This throwaway adapter joins a male Luer, slip or lock, to soft tube. Axial positions run from the Luer mouth.

- Socket: 4.270 to 4.315 mm at the mouth, 6% taper on diameter, 7.5 to 10.5 mm deep, entry radius up to 0.5 mm. Male tip ends are 3.925 to 3.990 mm.
- Lock thread: two right-hand starts, lead 5 mm, major diameter 7.73 to 7.83 mm, base up to 1.2 mm, loaded flank 25 to 30°. The collar's crests are 7.0 mm across. Hub up to 6.73 mm across from 0 to 5.5 mm.
- Tube: polyurethane, 85 Shore A, 2.38 mm bore, pushed on by hand, no clamp.
- Loads: 3 bar; 35 N axially on the thread; 120 N mm from gloved fingers on any side; 5 N sideways at the tube end.
- Water, ethanol, bleach; steam at 121 °C, unmated.
- Room: 20 mm long, 13 mm circle.
- 1,000,000 a year.

Steam, ethanol and a socket under steady tension point to polypropylene, and a million a year to injection moulding in one piece.

The socket is 8.4 mm deep. The cones touch by 6.5 mm at the latest, so the taper seals before the tip lands. Two 110° lugs spread the 35 N over an estimated 4.7 mm², about 7.5 MPa. Their helix stops 35° from the mould's split, because the flanks would hook the side slides within 27°.

The barb rises from 2.35 to 3.20 mm, stretching the tube by 34%. It has a single cone, so an unsplit insert can form it without a seam. The 2.8 mm shank sees 19 MPa at 5 N sideways, below a yield of about 30; it leaves a 0.2 mm shoulder to bite the tube.

An 11.5 mm flange with ten lobes turns 120 N mm into about 10 N at each side. One lobe is cut flat by 0.2 mm to take the gate, away from every seal.

The part in CadQuery (millimetres):

```python
"""Fitting. Axis on Z, Luer mouth on z = 0, two lobes on X, the lugs on Y."""

import cadquery as cq
from math import copysign, cos, hypot, radians, sin, tan

LENGTH = 17.8
BORE_D = 1.6  # at the tip
BORE_DRAFT = 0.5  # it widens toward the socket
TIP_D = 2.35
TIP_ROUND = 0.15
CREST_D = 3.2
BARB_L = 3.9
SHANK_D = 2.8
FLARE_D = 3.1
FLARE_L = 1.2
FLANGE_D = 11.5
FLANGE_Z = 6.8
FLANGE_T = 2.7
FLANGE_ROUND = 0.3
FLANGE_DRAFT = 0.5  # both faces thin toward the rim
ROOT_ROUND = 0.25
LOBES = 10
LOBE_ROUND = 1.0
SCALLOP_R = 4.5
SCALLOP_DEPTH = 0.4
GATE_FLAT = 0.2  # off one lobe, so that the gate's stub stays below the grip
BARREL_D = 6.0
MOUTH_D = 4.29
TAPER = 0.06  # on the diameter
SOCKET_DEPTH = 8.4  # the standard's nominal depth, so that the cone seals before its tip lands
FUNNEL_L = 0.3  # the floor drains into the bore
MOUTH_ROUND = 0.5  # leads the male tip in; the most that the standard allows
FLOOR_ROUND = 0.25
THREAD_D = 7.8
THREAD_ROOT_D = 6.6
THREAD_CREST = 0.6
FLANK_ANGLE = 25
LEAD = 5.0
STARTS = 2
BAND_H = 1.8
LUG_WRAP = 110  # degrees of helix; nearer to the mould's split its flanks would hook the slides
LUG_W = 6.55  # across the blunt run-outs, which sink into the band short of the split
RUNOUT_DRAFT = 3  # to the slides' pull
RUNOUT_ROUND = 1.0
LUG_ROUND = 0.15
CREST_Z = LENGTH - BARB_L
FLANGE_TOP = FLANGE_Z + FLANGE_T
FLOOR_D = MOUTH_D - TAPER * SOCKET_DEPTH
THROAT_Z = SOCKET_DEPTH + FUNNEL_L
THROAT_D = BORE_D + 2 * (LENGTH - THROAT_Z) * tan(radians(BORE_DRAFT))


def round_corners(sketch, radius, *places):
    """Round the corners of a half section that lie at these (diameter, height) places."""
    for d, z in places:
        corner = cq.selectors.NearestToPointSelector((d / 2, z, 0))
        sketch.reset().vertices(corner).fillet(radius)
    sketch.reset()


def half_section(*places):
    return [(d / 2, z) for d, z in places]


def thread_lug():
    """One start of the thread, centred on +Y."""
    rise = LEAD * LUG_WRAP / 360
    z = (BAND_H - rise) / 2
    foot_d, peak_d = BARREL_D, THREAD_D + 0.4  # the flanks reach into the band and past the crest
    foot, peak = (THREAD_CREST / 2 + (THREAD_D - d) / 2 * tan(radians(FLANK_ANGLE)) for d in (foot_d, peak_d))
    start = 90 - LUG_WRAP / 2

    # Helix, run out straight at both ends
    helix = cq.Wire.makeHelix(LEAD, rise, THREAD_D / 2, center=cq.Vector(0, 0, z))
    lug = (
        cq.Workplane("XZ")
        .polyline(half_section((foot_d, z - foot), (peak_d, z - peak), (peak_d, z + peak), (foot_d, z + foot)))
        .close()
        .sweep(helix, isFrenet=True)
        .rotate((0, 0, 0), (0, 0, 1), start)
    )
    for end in lug.faces("%PLANE").vals():
        draft = copysign(radians(RUNOUT_DRAFT), end.Center().x)
        pull = cq.Vector(sin(draft), -cos(draft), 0) * (foot_d / 2)
        lug = lug.union(cq.Solid.extrudeLinear(end, pull))

    # Crest and blunt, rounded ends, as high as the band
    plan = (
        cq.Sketch()
        .push([(0, THREAD_D / 2)])
        .trapezoid(LUG_W, THREAD_D, 90 - RUNOUT_DRAFT)
        .reset()
        .circle(THREAD_D / 2, mode="i")
        .vertices(">Y")
        .fillet(RUNOUT_ROUND)
        .reset()
    )
    outline = (
        cq.Workplane("XY")
        .placeSketch(plan)
        .extrude(BAND_H)
        .faces(">Z")
        .edges("not <Y")
        .fillet(LUG_ROUND)
    )
    return lug.intersect(outline)


lug = thread_lug()

# Thread band, barrel, flange, shank and barb
blank_d = FLANGE_D + 1
thinning = (blank_d - BARREL_D) / 2 * tan(radians(FLANGE_DRAFT))
barrel_roots = (BARREL_D, BAND_H), (BARREL_D, FLANGE_Z)
shank_root, tip = (FLARE_D, FLANGE_TOP), (TIP_D, LENGTH)
outside = cq.Sketch().polygon(
    half_section((0, 0), (THREAD_ROOT_D, 0), (THREAD_ROOT_D, BAND_H), *barrel_roots,
                 (blank_d, FLANGE_Z + thinning), (blank_d, FLANGE_TOP - thinning),
                 shank_root, (SHANK_D, FLANGE_TOP + FLARE_L), (SHANK_D, CREST_Z),
                 (CREST_D, CREST_Z), tip, (0, LENGTH), (0, 0))
)
round_corners(outside, ROOT_ROUND, *barrel_roots, shank_root)
round_corners(outside, TIP_ROUND, tip)
fitting = cq.Workplane("XZ").placeSketch(outside).revolve(360, (0, 0, 0), (0, 1, 0))

# Lobes of the flange, with rounded edges and a flat for the gate
rim = (
    cq.Sketch()
    .circle(FLANGE_D / 2)
    .parray(FLANGE_D / 2 - SCALLOP_DEPTH + SCALLOP_R, 180 / LOBES, 360, LOBES)
    .circle(SCALLOP_R, mode="s")
    .reset()
    .push([(FLANGE_D / 2, 0)])
    .rect(2 * GATE_FLAT, FLANGE_D, mode="s")
    .reset()
    .vertices()
    .fillet(LOBE_ROUND)
    .reset()
)
fitting = fitting.intersect(cq.Workplane("XY").placeSketch(rim).extrude(LENGTH))
fitting = (
    fitting.edges("not |Z")
    .filter(lambda e: hypot(e.Center().x, e.Center().y) > FLANGE_D / 2 - 2 * SCALLOP_DEPTH)
    .fillet(FLANGE_ROUND)
)

# Lock lugs
for i in range(STARTS):
    fitting = fitting.union(lug.rotate((0, 0, 0), (0, 0, 1), i * 360 / STARTS))

# Luer socket and bore
mouth, floor, throat = (MOUTH_D, 0), (FLOOR_D, SOCKET_DEPTH), (THROAT_D, THROAT_Z)
passage = cq.Sketch().polygon(
    half_section((0, -1), (BARREL_D, -1), (BARREL_D, 0), mouth, floor, throat,
                 (BORE_D, LENGTH), (0, LENGTH), (0, -1))
)
round_corners(passage, MOUTH_ROUND, mouth)
round_corners(passage, FLOOR_ROUND, floor, throat)
fitting = fitting.cut(cq.Workplane("XZ").placeSketch(passage).revolve(360, (0, 0, 0), (0, 1, 0)))

result = fitting
```
